A steel skirt hides the running gear on each side of the robot. It weighs 15.4 kg and hangs on three brackets; please design the bracket.

Heights are from the ground, distances from the hull's outer face. The hull has M10 threads at heights of 465 and 535. The skirt's inner face lies at 342, with clearance holes for M10 button screws at heights of 327 and 505, put in from outside. The bracket must cross inside the track's loop: the upper run's guide horns come down to 610, and the wheels reach 277 out and rise to 280 in height. It is up to 70 wide along the hull, centred on its screws: beside the front one, a track roller's bracket stands 36.6 from their line.

Expect shocks of 5 g, mud and water. The skirt comes off often, the bracket seldom, but both with the tracks in place. 120 a year.

The way across lies above the wheels and below the upper run, so the bracket is an upside-down U. One leg stands on the hull, the top crosses at 578, 32 under the horns, and the outer leg hangs behind the skirt.

I cut it from 9.5 mm S355, 70 wide, and fold it twice with an inside radius of 20. The plate takes an M10 thread of nearly one diameter, so the skirt's screws need no nuts behind it.

At 5 g a third of the skirt weighs 252 N, which at 342 mm bends the plate with 97 MPa at the upper hull screw's hole (section modulus 59 × 9.53² / 6 = 893 mm³). The bracket's own weight brings this to about 140 MPa.

With the tracks on, the hull screws can only be reached from outside. Two 18 mm holes in the outer leg, at the same heights, let screws and driver through.

CAD program (CadQuery, mm):

```python
"""Skirt bracket."""

import cadquery as cq

WALL = 9.53
CLEAR = {3: 3.4, 4: 4.5, 5: 5.5, 6: 6.6, 8: 9, 10: 11, 12: 13.5, 16: 17.5, 20: 22}
HULL_X = 500
SKIRT_X = 842
SKIRT_SCREW_Z = (327, 505)
BRACKET_TOP, BRACKET_W, BRACKET_R, BRACKET_SCREW_Z = 578, 70, 20, (465, 535)


def drill_through(spots, d, y=0, reach=30):
    return cq.Workplane("XZ", origin=(0, y, 0)).pushPoints(spots).circle(d / 2).extrude(reach, both=True)


def make_skirt_bracket():
    reach = SKIRT_X - HULL_X
    hull_end, skirt_end = BRACKET_SCREW_Z[0] - 22, SKIRT_SCREW_Z[0] - 25
    inner_top = BRACKET_TOP - WALL
    bracket = (
        cq.Workplane("YZ")
        .polyline([
            (0, hull_end),
            (0, BRACKET_TOP),
            (reach, BRACKET_TOP),
            (reach, skirt_end),
            (reach - WALL, skirt_end),
            (reach - WALL, inner_top),
            (WALL, inner_top),
            (WALL, hull_end),
        ])
        .close()
        .extrude(BRACKET_W / 2, both=True)
    )
    bracket = bracket.edges("|X").filter(lambda e: abs(e.Center().z - inner_top) < 0.01).fillet(BRACKET_R)
    bracket = bracket.edges("|X and >Z").fillet(BRACKET_R + WALL)
    return (
        bracket
        .cut(drill_through([(0, z) for z in BRACKET_SCREW_Z], CLEAR[10]))
        .cut(drill_through([(0, z) for z in SKIRT_SCREW_Z], 10, reach))
        .cut(drill_through([(0, z) for z in BRACKET_SCREW_Z], 18, reach))  # for the screws and their driver
    )


result = make_skirt_bracket()
```
